- Upper half of the case of a rail-mounted power meter.
- Datum: the centre of the lower case's rim, which is level with the board's top face, z = 0.
- Rim: 90 (x) x 72 mm (y), corner radius 3. Other rail units touch both 90 mm sides.
- The board needs 30 mm of height over its middle 40 mm of x, and 17 mm elsewhere.
- Wire clamps, entered from the ends and tightened from above: at x = 37, y = -27, -19.5, -12, -4.5 and 9, 14, 19; at x = -37, y = -9 to 28.5 in steps of 7.5. Wires enter below z = 9.
- Lower case and board have 3.2 mm holes at (-36, -27) and (36, 27), open from below.
- Indicator light at (6, 29).
- Mains on the board: insulating and flame-retardant.
- Air up to 65 °C; 1,500 a year.

The tall components need height only in the middle, so the hood is stepped: a nose 45 mm wide and 32.4 mm high, with shoulders at 19.4 mm over the wire clamps. Low shoulders bring the screwdriver close to the clamps.

PC-ABS V0 insulates and resists flame. Walls are 2 mm throughout, with 1 degree of draft, so a plain two-plate mould releases the part. The wire entries are three notches, 9 mm high and open at the rim; the mould's core can shut them off without slides. Thirteen 3.6 mm holes in the shoulders admit a screwdriver, and a 3 mm hole shows the light.

Two bosses hang from the shoulders down to the board. Their 2.4 mm cores take 2.9 mm tapping screws from below, which clamp lower case, board and hood together and leave no screw on the front.

The model, in CadQuery:

```python
"""Meter hood. Here z = 0 is the rail's top face, 8.6 mm below the rim that the brief measures from."""

import math

import cadquery as cq

METER_L, METER_W, METER_H, METER_SHOULDER, METER_NOSE, METER_WALL = 90, 72, 41, 28, 45, 2
BOARD_T = 1.6
BOARD_Z = 7
METER_SCREWS, CLAMP_ROW_X, LED_AT = [(-36, -27), (36, 27)], 37, (6, 29)
VOLT_YS, AMP_YS, BUS_YS = [-4.5 - 7.5 * k for k in range(4)], [28.5 - 7.5 * k for k in range(6)], [9, 14, 19]
BOARD_TOP = BOARD_Z + BOARD_T


def level(z):
    return cq.Workplane("XY", origin=(0, 0, z))


def rounds(d, z0, z1, spots, taper=0):
    """Round bosses or holes of diameter d at z0, running to z1."""
    return level(z0).pushPoints(spots).circle(d / 2).extrude(z1 - z0, taper=taper)


def hood_body(inset):
    outline = cq.Sketch().rect(METER_L - 2 * inset, METER_W - 2 * inset).vertices().fillet(3 - inset)
    block = level(BOARD_TOP).placeSketch(outline).extrude(METER_H - inset - BOARD_TOP, taper=1)
    z = METER_SHOULDER - inset
    for s in (-1, 1):
        side = (
            level(z)
            .center(s * ((METER_NOSE + METER_L) / 2 - inset), 0)
            .rect(METER_L, 2 * METER_W)
            .extrude(METER_H - z, taper=-1)
        )
        block = block.cut(side)
    return block


w = METER_WALL
hood = hood_body(0).cut(hood_body(w))

for s, ys in (1, VOLT_YS), (1, BUS_YS), (-1, AMP_YS):  # wire entries and screwdriver holes
    entry = (
        level(BOARD_TOP)
        .center(s * METER_L / 2, (ys[0] + ys[-1]) / 2)
        .rect(8, max(ys) - min(ys) + 6)
        .extrude(9, taper=1)
    )
    hood = hood.cut(entry)
    hood = hood.cut(rounds(3.6, METER_SHOULDER - w, METER_SHOULDER, [(s * CLAMP_ROW_X, y) for y in ys]))

# screw bosses, 6.8 across at the shoulder and narrower at the board
boss_h = METER_SHOULDER - w - BOARD_TOP
boss_d = 6.8 - 2 * boss_h * math.tan(math.radians(1))
hood = hood.union(rounds(boss_d, BOARD_TOP, METER_SHOULDER - w, METER_SCREWS, taper=-1))
hood = hood.cut(rounds(2.4, BOARD_TOP, METER_SHOULDER - w, METER_SCREWS, taper=0.6))
hood = hood.cut(rounds(3, METER_H - w, METER_H, [LED_AT]))

result = hood
```
